When a round delivery robot drives into its dock, two metal strips on its front meet the dock's contacts. This part carries the strips and fills the opening in the robot's skirt. Heights are above the floor, radii from the robot's axis.

- Skirt: 3 mm wall, outside radius 240 mm at height 43, growing to 243 mm at 111. Opening about 134 mm wide, from height 46 up through the skirt's rim at 118 and on into the fixed cover above, to 124. In the cover it is about 137 mm wide, since the skirt is the robot's bumper and gives 2 mm each way, and this part with it. The part is fitted to the skirt from inside and stays for good.
- Strips: 102 x 11 mm, 1.52 mm thick, curved to 242.3 mm inside radius, centred at heights 57 and 111. Each has an M4 stud at the middle of its back and must stand proud.
- The strips carry 29 V and 7 A, so the part must not feed a flame.
- A switch roller, 5 mm wide, stands 20 mm right of centre seen from outside, and reaches 239.8 mm radius. Skirt and part slide upward past it during assembly.
- 1,500 a year.

A curved face with recesses, a rim and flanges in one piece calls for injection moulding, and the live strips for flame-retardant ABS.

The face is about 131 x 75 mm, which leaves a gap of about 1 mm at top and bottom, and lies at 243.3 mm radius. Two recesses 1 mm deep locate the strips, so these stand 0.5 mm proud and the dock touches metal first. Each recess has a 4.5 mm hole for its stud.

Behind, the plate is hollowed to 240 mm radius. That leaves 3.3 mm of face, 2.3 mm under the strips, and a 2 mm rim. A flange runs 10 mm out at each side, shaped to the skirt's inner wall, and is bonded there. The dock's push pulls at this glue, which both flanges share.

The upper rim reaches further in than the switch's roller and would strike it as the skirt goes on. A notch about 10 mm wide, 20 mm right of centre, lets the 5 mm roller through.

The model, in CadQuery:

```python
"""Charging plate."""

import math
import cadquery as cq

WALL = 3
DRAFT = 1
CLEAR = {3: 3.4, 4: 4.5, 5: 5.5, 6: 6.6}
BASE_R, SKIRT_Z, SEAM_Z = 240, 30, 118
SKIRT_R = 240
SKIRT_ROUND = 14
SKIRT_LEAD, CREST_DROP = 3, 7  # just under the seam the skirt stands further out than it can give, so that a wall meets it and not the cover
SKIRT_CREST_R, SKIRT_CREST_Z = BASE_R + SKIRT_LEAD, SEAM_Z - CREST_DROP
CHARGE_W, CHARGE_H, CHARGE_Z = 132, 76, 85
STRIP_W, STRIP_H, STRIP_SUNK, STRIP_ZS = 102, 11, 1, (57, 111)
CHARGE_R = SKIRT_CREST_R + 0.3
STRIP_BACK = CHARGE_R - STRIP_SUNK
BUMPER_R = 218
LEAF_AT = ((20, -217.4), (0, BUMPER_R))  # x and y of the leaf springs that carry the front and rear bumper switches; the front one stands aside, so that the charging studs and their leads pass it as the skirt goes on
CHARGE_FLANGE = 10
CHARGE_BACK = (233, 241)


def polar(r, angle):
    return r * math.cos(math.radians(angle)), r * math.sin(math.radians(angle))


def prism(plane, w, h, r, depth, taper=0):
    """A rounded rectangle drawn out from a plane; a positive taper narrows it."""
    outline = cq.Sketch().rect(w, h).vertices().fillet(r)
    return cq.Workplane(plane).placeSketch(outline).extrude(depth, taper=taper)


def ahead(y, z, x=0):
    """A plane at y that looks to the front."""
    return cq.Plane((x, y, z), (1, 0, 0), (0, -1, 0))


def drum(r, z0, z1):
    return cq.Workplane("XY", origin=(0, 0, z0)).circle(r).extrude(z1 - z0)


def skirt_form(inset, top):
    """The skirt's outside, or what lies so far inside it."""
    r, cx, cz = SKIRT_ROUND - inset, SKIRT_R - SKIRT_ROUND, SKIRT_Z + SKIRT_ROUND
    start, middle, end = [(cx + x, cz + z) for x, z in (polar(r, a) for a in (-90, -46, -2))]
    return (
        cq.Workplane("XZ")
        .moveTo(0, SKIRT_Z + inset)
        .lineTo(*start)
        .threePointArc(middle, end)
        .lineTo(SKIRT_CREST_R - inset, SKIRT_CREST_Z)
        .lineTo(SKIRT_CREST_R - inset + 0.25, top)
        .lineTo(0, top)
        .close()
        .revolve(360, (0, 0, 0), (0, 1, 0))
    )


def charge_form():
    form = (
        prism(ahead(-220, CHARGE_Z), CHARGE_W, CHARGE_H, 5, 25, DRAFT)
        .intersect(drum(CHARGE_R, 0, 200))
        .faces("<Y")
        .edges()
        .fillet(1.2)
    )
    for z in STRIP_ZS:
        strip = prism(ahead(-220, z), STRIP_W + 0.8, STRIP_H + 0.6, 0.3, 25)
        form = form.cut(strip.cut(drum(STRIP_BACK, 0, 200)))
    return form


def charge_back():
    """The charging plate's back, which leans with the skirt's wall."""
    return cq.Workplane(obj=cq.Solid.makeCone(*CHARGE_BACK, 200))


def roller_notch():
    """It lets the charging plate's upper rim pass the front bumper switch as the skirt goes on"""
    notch = prism(ahead(-230, CHARGE_Z + CHARGE_H / 2, LEAF_AT[0][0]), 12, 10, 1, 12, 5)
    return notch.intersect(drum(SKIRT_CREST_R - WALL, 0, 200))


# A flange at each side is bonded behind the skirt's wall
flange = prism(
    ahead(-210, CHARGE_Z - 4), CHARGE_W + 2 * CHARGE_FLANGE, CHARGE_H - 18, 4, 35, DRAFT
).intersect(skirt_form(WALL, SEAM_Z + 5))

pocket = prism(
    ahead(-220, CHARGE_Z), CHARGE_W - 4, CHARGE_H - 4, 3, 25, DRAFT
).intersect(drum(SKIRT_CREST_R - WALL, 0, 200))

holes = (
    cq.Workplane("XZ", origin=(0, -SKIRT_CREST_R, 0))
    .pushPoints([(0, z) for z in STRIP_ZS])
    .circle(CLEAR[4] / 2)
    .extrude(6, both=True)
)

result = (
    charge_form()
    .union(flange)
    .cut(charge_back())
    .cut(pocket)
    .cut(roller_notch())
    .cut(holes)
)
```
